When a drone's arm folds through 116°, a 13 mm corrugated conduit full of leads is drawn about 80 mm out of the outer arm, and it must slide back by itself when the arm opens. Please design the piece that leads it round the edge.

Measure from the joint face of the outer arm's socket. The socket's bore is 32 mm for the first 6 mm, widens to 37 mm at 9 mm, and stays 37 beyond. Your part goes in through the joint face. Two 4 mm pins, bonded in from above and below at 32 mm, are there to hold it; their inner ends should come to rest 13.4 mm from the axis.

Cable plugs measuring 15.6 x 8.1 mm must pass through during assembly. Loads are only the drag of the conduit. It may get damp. We build 720 arms a year.

A conduit pulled sideways over a sharp edge would chafe, so the part is a bell mouth that runs into a plain tube. The mouth opens to about 30 mm at the joint face and curves down to an 18.5 mm bore. That bore clears the plug's 17.6 mm diagonal and leaves the conduit free to slide.

PA12 is tough enough for the drag of the conduit and takes no harm from damp. Powder printing makes the flare, the thin 1.3 mm wall and the cross boss in one piece without tooling.

The rim is 31.7 mm across, a loose fit in the 32 mm bore. Nothing else stands out further, so the whole part passes the joint face. It starts 0.5 mm inside that face and ends at 36.5 mm.

At 32 mm a boss runs across the tube, with a blind 4.3 mm hole at each end. The pins enter by about 2 mm and stop on the floors, 13.4 mm from the axis, so they hold the guide without reaching the conduit.

The part in FreeCAD (millimetres):

```python
"""Lead guide. A bell mouth in the outer socket, through which the conduit slides; the two tube pins hold it, and stop on it."""

import math

import FreeCAD as App
import Part
from FreeCAD import Vector

TONGUE_IN = 16
OUTER_D = 44
TUBE_PIN_X = 32
TUBE_PIN_D = 4
TUBE_PIN_L = 8
TUBE_PIN_SUNK = 0.6
GUIDE_BORE = 18.5
GUIDE_WALL = 1.3


def revolved(wire):
    """The solid of a closed profile in XY, turned about the X axis."""
    return Part.Face(wire).revolve(Vector(0, 0, 0), Vector(1, 0, 0), 360)


def rod(d, start, way, length):
    return Part.makeCylinder(d / 2, length, start, way)


TUBE_PIN_FOOT = OUTER_D / 2 - TUBE_PIN_SUNK - TUBE_PIN_L

rim, bore, mouth, end = TONGUE_IN - 0.15, GUIDE_BORE / 2, 0.5, TUBE_PIN_X + 4.5
flare = rim - GUIDE_WALL - bore

body = revolved(Part.makePolygon([
    Vector(mouth, 0, 0),
    Vector(mouth, rim, 0),
    Vector(mouth + 2, rim, 0),
    Vector(mouth + 3 + flare, bore + GUIDE_WALL, 0),
    Vector(end, bore + GUIDE_WALL, 0),
    Vector(end, 0, 0),
    Vector(mouth, 0, 0),
]))
boss_l = 2 * rim - 1
boss = Part.makeCylinder(TUBE_PIN_D / 2 + 1.6, boss_l, Vector(TUBE_PIN_X, 0, -boss_l / 2))

# The throat: the flare runs into the bore over a rounded corner
throat_r = 8
throat_x = mouth + flare + 1.5
slope = math.atan2(rim - 0.9 - bore, throat_x - mouth)
tangent = throat_r * math.tan(slope / 2)
centre = Vector(throat_x + tangent, bore + throat_r, 0)
arc_start = centre + Vector(-math.sin(slope), -math.cos(slope), 0) * throat_r
arc_mid = centre + Vector(-math.sin(slope / 2), -math.cos(slope / 2), 0) * throat_r
arc_end = Vector(throat_x + tangent, bore, 0)

flare_line = Part.makePolygon([Vector(mouth, 0, 0), Vector(mouth, rim - 0.9, 0), arc_start])
throat_arc = Part.Arc(arc_start, arc_mid, arc_end).toShape()
bore_line = Part.makePolygon([
    arc_end,
    Vector(end - 0.6, bore, 0),
    Vector(end, bore + 0.5, 0),
    Vector(end, 0, 0),
    Vector(mouth, 0, 0),
])
passage = revolved(Part.Wire(flare_line.Edges + [throat_arc] + bore_line.Edges))

pin_holes = [
    rod(TUBE_PIN_D + 0.3, Vector(TUBE_PIN_X, 0, s * TUBE_PIN_FOOT), Vector(0, 0, s), 5)
    for s in (1, -1)
]

guide = body.fuse(boss).removeSplitter().cut(passage)
for hole in pin_holes:
    guide = guide.cut(hole)

result = guide.removeSplitter()
Part.show(result)
```
